- Keeps the nut under a hi-hat's top cymbal from shaking loose.
- The nut is 22 mm across and sits on a 12 mm threaded stem whose end has a 45 degree cone.
- Datum: the point on that cone where this screw bears. Its axis is square to the cone and comes out through the nut's chamfer, 7 mm away. The nut is tapped M3 from 2 to 7 mm.
- Tightened and loosened by the fingers at each cymbal change, with no tool.
- Load: vibration from every stroke; only finger force along the screw.
- Sweat.
- 400 a year.

Fingers need something to hold clear of the nut, and the screw's tip must reach the cone before its head touches anything. A length of 12 mm under the head does both: 7 mm goes in, and 5 mm stays between head and chamfer.

The head is 6 mm across and 4 mm high, knurled, with its edges broken by 0.5 mm. That is enough grip for a small screw and too little to overload an M3 thread easily.

Free-cutting steel is the cheap choice for a small turned screw. But blackened, as it is now, it misses the need to stand sweat: the black layer helps only while it holds oil, and the fingers wipe that off at each cymbal change. The screw must be turned from stainless steel 303 instead, with its thread greased so that it doesn't seize in the stainless nut. The thread stops 1 mm short of the head in a relief, so the die has room to run out, and the tip is chamfered to start easily in a hole that slants.

CAD program (FreeCAD, mm):

```python
"""Nut lock screw. The origin is under the head and z points out of the nut; the brief's datum is at the tip, z = -12."""

import FreeCAD as App
import Part
from FreeCAD import Vector

EDGE = 0.5
PITCH = {3: 0.5, 4: 0.7, 5: 0.8, 6: 1, 8: 1.25, 10: 1.5, 12: 1, 18: 1.5, 30: 2}
THUMB_L = 4
LOCK_SCREW_L, LOCK_HEAD_D = 12, 6


def threaded(d, length):
    """A threaded end with its lead-in and a relief of two pitches."""
    relief = 2 * PITCH[d]
    thread = Part.makeCylinder(d / 2, length - relief, Vector(0, 0, -length))
    tip = [e for e in thread.Edges if e.CenterOfMass.z < -length + 0.001]
    thread = thread.makeChamfer(0.75 * PITCH[d], tip)
    neck = Part.makeCylinder(d / 2 - 0.75 * PITCH[d], relief, Vector(0, 0, -relief))
    return thread.fuse(neck)


d = 3
length = LOCK_SCREW_L
head_d = LOCK_HEAD_D

head = Part.makeCylinder(head_d / 2, THUMB_L)
rims = [e for e in head.Edges if isinstance(e.Curve, Part.Circle)]
head = head.makeChamfer(EDGE, rims)

result = head.fuse(threaded(d, length)).removeSplitter()
Part.show(result)
```
